The emergency stop button of an outdoor battery cabinet should sit sunk in the door, so that passing people and loads don't strike it. Design the housing that holds it. Depths count from the door's outer face, heights from the button's axis.

- The button is a 22 mm type with a 40 mm head. The head's top stands 39 mm above its mounting face and moves in by 5 mm under about 30 N.
- It should stand out no more than 5 mm from the door, and a gloved hand must reach round it to twist it free.
- The door's skin is 2 mm thick and can be cut to suit.
- A cross beam behind the skin comes up to 68 mm below the axis.
- The button's contacts reach 47 mm behind its mounting face, and 19 mm above and below the axis. Battery packs begin at a depth of 122 mm. A battery cable crosses in front of them, 65 to 79 mm deep; over the contacts its underside lies about 45 mm above the axis.
- Rain and dust, IP54. 500 a year.

Rain gets into a recess, so I want a cup without seams. It is drawn in two steps from 1.2 mm stainless steel 304, which doesn't rust and stays bright, so the red button shows up well. But an emergency stop also needs a yellow background (ISO 13850), and the bare cup has none. So a yellow self-adhesive ring, 60 mm outside and 32 mm inside, goes on the floor round the button's collar. It shows 10 mm wide all round the red head.

The floor lies 36 mm deep. The button's head then stands 3 mm out of the door, and pressed it sinks 2 mm below the face. The contacts end at 83 mm, which leaves 39 mm to the packs. The battery cable passes about 26 mm above them.

The mouth is barrel-shaped, 110 mm wide and 75 mm high in the middle. That gives fingers 35 mm beside the 40 mm head and 17.5 mm above and below it.

A 17 mm flange lies behind the door's skin and is spot welded to it, with sealer in the seam. The bend into the cup takes 4.2 mm of it and leaves 12.8 mm flat, where spots in 1.2 mm sheet need about 12 mm. A 10 mm flange would leave only 5.8 mm. The flange reaches 54.5 mm below the axis, 13.5 mm clear of the beam. Inside radii of 3 mm at the floor and 6 mm in the outline's corners let the sheet flow in the draw. The floor has a 22.4 mm hole for the button.

The part in FreeCAD (millimetres), without the yellow ring:

```python
"""Stop recess. A drawn cup whose flange is spot welded behind the door's skin."""

import math

import FreeCAD as App
import Part
from FreeCAD import Vector

SIDES = (-1, 1)
DOOR_T = 2
DEVICE_HOLE = 22.4  # IEC 60947-5-1, 22 mm devices
RECESS_W = 110
RECESS_H = 75
RECESS_END = 42
RECESS_DEEP = 36
RECESS_T = 1.2
RECESS_FLANGE, RECESS_R = 17, 3  # the bend leaves 12.8 of the flange flat for the spot welds


def recess_outline(grow, z):
    """Barrel-shaped: two arcs between straight ends."""
    x, end, crown = RECESS_W / 2, RECESS_END / 2, RECESS_H / 2
    corner = 6
    radius = (x**2 + (crown - end)**2) / (2 * (crown - end))

    # Centre of the corner's arc, which touches both the end and the crown
    cx = x - corner
    rise = math.sqrt((radius - corner)**2 - cx**2)
    cy = crown - radius + rise
    angle = math.atan2(rise, cx)

    r = corner + grow
    low, mid, high = [(cx + r * math.cos(a), cy + r * math.sin(a)) for a in (0, angle / 2, angle)]
    edges = []
    for s in SIDES:
        right = [Vector(s * px, s * py, z) for px, py in (low, mid, high)]
        left = [Vector(-s * px, s * py, z) for px, py in (high, mid, low)]
        edges += [
            Part.LineSegment(Vector(s * low[0], -s * low[1], z), right[0]).toShape(),
            Part.Arc(*right).toShape(),
            Part.Arc(right[2], Vector(0, s * (crown + grow), z), left[0]).toShape(),
            Part.Arc(*left).toShape(),
        ]
    return Part.Face(Part.Wire(edges))


def recess_form(wall):
    """What lies above the cup's inner face (wall 0) or its outer one."""
    brim = -DOOR_T - wall
    bottom = -RECESS_DEEP - wall
    body = recess_outline(wall, bottom).extrude(Vector(0, 0, brim - bottom))
    flange = recess_outline(RECESS_FLANGE, brim).extrude(Vector(0, 0, -brim))
    form = body.fuse(flange)

    # The flange's underside is the only face with an inner wire
    underside = [f for f in form.Faces if len(f.Wires) == 2][0]
    mouth = min(underside.Wires, key=lambda w: w.BoundBox.XLength)
    form = form.makeFillet(RECESS_R + RECESS_T - wall, mouth.Edges)

    floor_edges = [e for e in form.Edges if abs(e.CenterOfMass.z - bottom) < 0.01]
    return form.makeFillet(RECESS_R + wall, floor_edges)


cup = recess_form(RECESS_T).cut(recess_form(0))
hole = Part.makeCylinder(DEVICE_HOLE / 2, RECESS_DEEP + RECESS_T, Vector(0, 0, -RECESS_DEEP - RECESS_T))
cup = cup.cut(hole)

result = cup
Part.show(result)
```
